Inside a vending machine stand two square plastic bottles, one for fresh water and one for waste. An attendant lifts them out by hand every day. Each needs a holder on the cabinet's floor, so that it can't slide or tip when the machine is moved or a hose is pulled.

A bottle is 100 mm square with 14 mm corner radii, 170 mm high to its shoulder, and weighs 1.6 kg full. Its underside has a hollow in the middle, 62 mm across and 4 mm deep. The floor offers two M4 threads per holder, 44 mm apart and centred under the bottle. The bottles' centres are 110 mm apart, square to the line of the threads. Expect spilt water. Yearly number: 600.

Spilt water and a low load point to thin galvanised sheet: 1 mm DX51D, laser cut and bent, with no coating step. Four upturned sides hold the bottle, and the open corners let water run out and fingers reach in.

Inside, the sides are 102 mm apart, so the bottle drops in with 1 mm all round. Outside they measure 104 mm, which leaves 6 mm to the next holder at a pitch of 110 mm.

The sides are 40 mm high, almost a quarter of the bottle: enough to stop it sliding or tipping, and a short lift to take it out. Each is 50 mm wide, so it ends well before the bottle's rounded corners. Its upper corners have 5 mm radii for the attendant's hands.

Two 4.5 mm holes in the base take the M4 screws. Low button heads, 2.2 mm high, fit into the hollow under the bottle, so it still stands flat.

The model, in build123d:

```python
"""Bottle cradle."""

import math
from build123d import *

UP = (0, 0, 1)
RIGHT = (1, 0, 0)
CUT = Mode.SUBTRACT


def spot(place, *point):
    """Where a point of a placed piece lies."""
    return (place * Pos(Vector(*point))).position


def way(place, direction=UP):
    return spot(place, direction) - place.position


CLEAR = {3: 3.4, 4: 4.5, 5: 5.5, 6: 6.6, 8: 8.5}
PANEL_T = 1
CRADLE = (104, 40)
CRADLE_SCREWS = [(x, 0, 0) for x in (-22, 22)]


def pad(length, width, z0, z1, radius=0, at=(0, 0), mode=Mode.ADD):
    """A centred rectangle with round corners, from z0 to z1."""
    with BuildSketch(Plane(origin=(*at, z0), x_dir=RIGHT)) as outline:
        RectangleRounded(length, width, radius) if radius else Rectangle(length, width)
    extrude(outline.sketch, z1 - z0, mode=mode)


def rods(d, points, along, length, mode=Mode.ADD):
    add([Solid.make_cylinder(d / 2, length, Plane(origin=p, z_dir=along)) for p in points], mode=mode)


def holes(d, points, along=UP, reach=3.5):
    """Holes through the wall that lies within reach of each point."""
    rods(d, [Vector(p) - Vector(along) * reach for p in points], along, 2 * reach, CUT)


def flange(a, b, out, up, t, height=None, angle=90, radius=None, leg=None):
    """Bends sheet on from the edge a-b of a plate's outer face: it leaves along out and folds toward up.
    height is over the outside of a square flange; leg is the flat length after any other bend."""
    a, b, out, up = map(Vector, (a, b, out, up))
    radius = radius or t
    leg = height - radius - t if leg is None else leg
    at = lambda r, turn: a + up * (radius + t) + (out * math.sin(math.radians(turn)) - up * math.cos(math.radians(turn))) * r
    run = (out * math.cos(math.radians(angle)) + up * math.sin(math.radians(angle))) * leg
    tip = [at(radius + t, angle), at(radius + t, angle) + run, at(radius, angle) + run, at(radius, angle)]
    edges = [Edge.make_three_point_arc(at(r, 0), at(r, angle / 2), at(r, angle)) for r in (radius, radius + t)]
    edges += [Edge.make_line(p, q) for p, q in [(a, at(radius, 0)), *zip(tip, tip[1:])]]
    add(Solid.extrude(Face(Wire(edges)), b - a))


half = CRADLE[0] / 2 - 2 * PANEL_T
with BuildPart() as cradle:
    pad(2 * half, 2 * half, 0, PANEL_T, 12)
    for at in PolarLocations(half, 4).locations:
        flange(spot(at, 0, -25, 0), spot(at, 0, 25, 0), way(at, RIGHT), UP, PANEL_T, CRADLE[1])
    fillet([e for e in cradle.edges().group_by(Axis.Z)[-1] if e.length < 2 * PANEL_T], 5)
    holes(CLEAR[4], CRADLE_SCREWS)

result = cradle.part
```
